A loose 16 mm hinge pin passes through two steel lugs at the foot of a pallet truck's handle, and must not wander out at either end. The pin's ends lie 0.1 mm below the lugs' outer faces, and each has an M8 thread in its middle. The lugs are rounded to 26 mm radius about the pin. The handle bears sideways on the lugs' inner faces, so the pin itself has no thrust to carry. Hands and sleeves pass close by whenever the truck is led. Two are fitted per truck, which makes 600 a year.

With a cap screwed to each end, the pin is trapped in the two lugs. Any washer wider than 16 mm would do that.

This one is 48 mm across, so it covers the lug's face to within 2 mm of its rounded edge. It is 4 mm thick, with a 9 mm hole for the M8 screw. Because the pin ends 0.1 mm below the face, the cap seats on the lug and not on the pin.

The outer edge is only 1.5 mm high and then slopes in to 40 mm diameter, so a sleeve slides over it instead of catching.

There is hardly any load, so the choice of S355 follows from what a lathe can do quickly: face, drill and bevel the end of a bar, then part it off. The second side needs no work.

CAD program (build123d, mm):

```python
"""Hinge cap."""

from math import acos, sin, tan
from build123d import *

def outline(corners):
    """A face from its corners (x, y) or (x, y, radius)."""
    points, ends = [Vector(*c[:2]) for c in corners], []
    for k, (corner, p) in enumerate(zip(corners, points)):
        a, b = (points[k - 1] - p).normalized(), (points[(k + 1) % len(points)] - p).normalized()
        r, half = corner[2] if len(corner) > 2 else 0, acos(max(-1, min(1, a.dot(b)))) / 2
        ends.append((p + a * (r / tan(half)), p + (a + b).normalized() * (r / sin(half) - r), p + b * (r / tan(half))) if r else (p, None, p))
    edges = []
    for (first, mid, last), following in zip(ends, ends[1:] + ends[:1]):
        if mid is not None:
            edges.append(Edge.make_three_point_arc(first, mid, last))
        if (following[0] - last).length > 1e-6:
            edges.append(Edge.make_line(last, following[0]))
    return Face(Wire(edges))


def spin(profile, place=Location(), mode=Mode.ADD):
    """Revolves a profile of (radius, height) corners about the z of a place."""
    revolve(place * (Plane.XZ * outline(profile)), Axis.Z.located(place), mode=mode)


with BuildPart() as cap:
    spin([(4.5, 0), (24, 0), (24, 1.5), (20, 4), (4.5, 4)])

result = cap.part
```
